Wires pass through a robot joint inside a tube that turns slowly with the output, while the motor's hollow shaft spins round it at 3,025 rpm. The tube also drives the output encoder. Zero is the tube's front end.

- 0 to 6.5: bonded into a hub of Ø15.06.
- In between: the motor shaft, with a bore of 16.5.
- 115 to 119: ball bearing 15 × 21 × 4.
- 120.2 to 127.2: magnetic encoder ring with a bore of 14.6, held by an M3 set screw. It needs a stop at 120.2.
- Both ends take a rubber or nylon lining made for a 12 mm bore.

For service the ring comes off and the tube is drawn out forward through the bearing. The air inside may be damp. Loads are negligible. 3,000 a year.

Bore and bearing leave a wall of 1.5 mm: Ø12 inside and Ø15 outside. Against the spinning shaft this keeps 0.75 mm all round.

Stainless 304 doesn't rust in damp air. It is also hardly magnetic, which suits a part that carries a magnetic encoder ring. Starting from tube stock saves drilling a 127 mm long bore. The outside is turned and then ground, because hub, bearing and ring all locate on it.

The last 7 mm are reduced to Ø14.59. The step is a 0.2 mm shoulder that sets the ring's height. It also helps service: the set screw marks the smaller diameter, and a burr up to 0.2 mm high still passes through the 15 mm bearing. The outer edges at both ends are chamfered by 0.3 mm to lead into hub and ring.

The part in CadQuery (millimetres):

```python
"""Large wire tube. Its front end, the brief's zero, lies at z = -78; Z runs toward the encoder ring."""

import cadquery as cq

CENTRING_PLAY = 0.01  # H7/h6, between the encoder ring and its seat
to_flange = 73.5
recess = 6
seat = 14
tube_bearing = (15, 21, 4)
tube_bore = 12
CARRIER_HEIGHT = 25
ENCODER_HUB = 7
READER = (12, 18, 2.5)
READER_GAP = 0.7

face = -to_flange - recess  # the output flange's face
tube = tube_bearing[0]
deck = seat + CARRIER_HEIGHT
output_ring = deck + READER[2] + READER_GAP
tube_end = output_ring + ENCODER_HUB
tube_step = tube - 0.4
start = face + 1.5

result = (
    cq.Workplane("XY", origin=(0, 0, start))
    # ground length for hub and bearing
    .circle(tube / 2)
    .extrude(output_ring - start)
    .faces("<Z")
    .edges()
    .chamfer(0.3)
    # ground length for the encoder's ring
    .faces(">Z")
    .workplane()
    .circle((tube_step - CENTRING_PLAY) / 2)
    .extrude(tube_end - output_ring)
    .faces(">Z")
    .edges()
    .chamfer(0.3)
    .faces(">Z")
    .workplane()
    .hole(tube_bore)
)
```
